Design the roof of a toy space rover: a mock solar array with wings, which a child assembles and lifts off to reach the cargo. It must travel flat in the kit.

It rests on a cargo box 182 mm wide and 66 mm long, whose two loose lids together are 1.5 mm thick. Take the box's front edge and the centre line as datum. Both lids have two slots across the rover, each 60.4 mm long and 3 mm wide, centred 7.1 and 44.9 mm behind that edge. The roof must hold by these and lock the lids to each other. A control module ends 28.6 mm ahead of the edge and has to stay open from above. Wings may span up to 360 mm. There is no load but handling. We make 50,000 a year, with printed decoration.

Flat travel and print point to 0.6 mm card, cut and creased on a steel-rule die and folded by the child.

The main panel is 188 mm wide, a little more than the box. It starts 27 mm ahead of the box's front edge, which leaves the control module open, and runs 183 mm back with cropped corners. A wing folds up 27 degrees along each side. It is 73 mm wide and swept back, for a span of about 319 mm.

The fastening comes out of the same sheet. A 64 x 37.8 mm window is cut in the panel, and a 58 mm wide tab folds down from its front and rear edges, in line with the slots. Each tab ends in a 3.4 mm lip folded back by 160 degrees, not flat, so that it springs. The lip closes as it passes the slot and opens just below the second lid. Both lids are then caught between panel and lips.

CAD program (CadQuery, mm):

```python
"""Roof. The cargo box's front edge is at y = 88 and the centre line at x = 0; y runs to the rear, and z = 0 is the main panel's underside."""

import math
import cadquery as cq

CARD = 0.6
CREASE_R = CARD
SET = CREASE_R + CARD            # from a square fold's outer face to where its panel is flat
SLIT = 3                         # narrowest slot of the cutting die
ROOF_X, ROOF_FRONT, ROOF_REAR, ROOF_CORNER = 94, 61, 244, 25
HATCH_X, HATCH_Y = 32, (96, 132)
HOOK_Z, HOOK_L, HOOK_FOLD = -4.8, 3.4, 160     # lips that spring out 0.8 under the lid
WING_L, WING_RISE, WING_TIP_Y, WING_CORNER = 73, 27, (145, 241), 18


def symmetric(half):
    """An outline from its half on +u."""
    return [*half, *[(-u, v) for u, v in reversed(half)]]


def roof_panel():
    """The main panel with its hatch."""
    outline = symmetric([(ROOF_X, ROOF_FRONT), (ROOF_X, root_end), (ROOF_X - ROOF_CORNER - 3, ROOF_REAR)])
    hatch = (
        cq.Workplane("XY", origin=(0, (y0 + y1) / 2, 0))
        .rect(2 * HATCH_X, y1 - y0)
        .extrude(CARD)
        .edges("|Z")
        .fillet(1)
    )
    return cq.Workplane("XY").polyline(outline).close().extrude(CARD).cut(hatch)


def wing():
    """The swept wing on +x, with its crease."""
    sin, cos = math.sin(math.radians(WING_RISE)), math.cos(math.radians(WING_RISE))
    crease = (
        cq.Workplane("YZ", origin=(ROOF_X, 0, 0))
        .moveTo(ROOF_FRONT, 0)
        .lineTo(root_end, 0)
        .lineTo(root_end, CARD)
        .lineTo(ROOF_FRONT, CARD)
        .close()
        .revolve(WING_RISE, (0, SET), (-1, SET))
    )
    # drawn as (distance from the crease, y)
    plane = cq.Plane(
        origin=(ROOF_X + SET * sin, 0, SET * (1 - cos)),
        xDir=(cos, 0, sin),
        normal=(-sin, 0, cos),
    )
    panel = (
        cq.Workplane(plane)
        .polyline([(0, ROOF_FRONT), (0, root_end), (WING_CORNER, WING_TIP_Y[1]),
                   (WING_L, WING_TIP_Y[1]), (WING_L, WING_TIP_Y[0])])
        .close()
        .extrude(CARD)
    )
    return crease.union(panel)


def hooked_tab():
    """The tab at the hatch's front edge, drawn from the side."""

    def bend(z, radius, angle, away=0):
        """A point on a bend about (y0, z), its angle measured from +y downward; away runs on along the tangent."""
        a = math.radians(angle)
        return (y0 + radius * math.cos(a) - away * math.sin(a),
                z - radius * math.sin(a) - away * math.cos(a))

    return (
        cq.Workplane("YZ")
        .moveTo(y0, CARD)
        .threePointArc(bend(-CREASE_R, SET, -45), bend(-CREASE_R, SET, 0))
        .lineTo(*bend(HOOK_Z, SET, 0))
        .threePointArc(bend(HOOK_Z, SET, HOOK_FOLD / 2), bend(HOOK_Z, SET, HOOK_FOLD))
        .lineTo(*bend(HOOK_Z, SET, HOOK_FOLD, HOOK_L))
        .lineTo(*bend(HOOK_Z, CREASE_R, HOOK_FOLD, HOOK_L))
        .lineTo(*bend(HOOK_Z, CREASE_R, HOOK_FOLD))
        .threePointArc(bend(HOOK_Z, CREASE_R, HOOK_FOLD / 2), bend(HOOK_Z, CREASE_R, 0))
        .lineTo(*bend(-CREASE_R, CREASE_R, 0))
        .threePointArc(bend(-CREASE_R, CREASE_R, -45), (y0, 0))
        .close()
        .extrude(tab_x, both=True)
    )


# A mock solar array with two swept wings; two hooked tabs fold down from its hatch.
root_end, tab_x = ROOF_REAR - ROOF_CORNER, HATCH_X - SLIT
y0, y1 = HATCH_Y[0] - SET + CARD / 2, HATCH_Y[1] + SET - CARD / 2

right_wing = wing()
front_tab = hooked_tab()

result = (
    roof_panel()
    .union(right_wing)
    .union(right_wing.mirror("YZ"))
    .union(front_tab)
    .union(front_tab.mirror("XZ", (0, (y0 + y1) / 2, 0)))
)
```
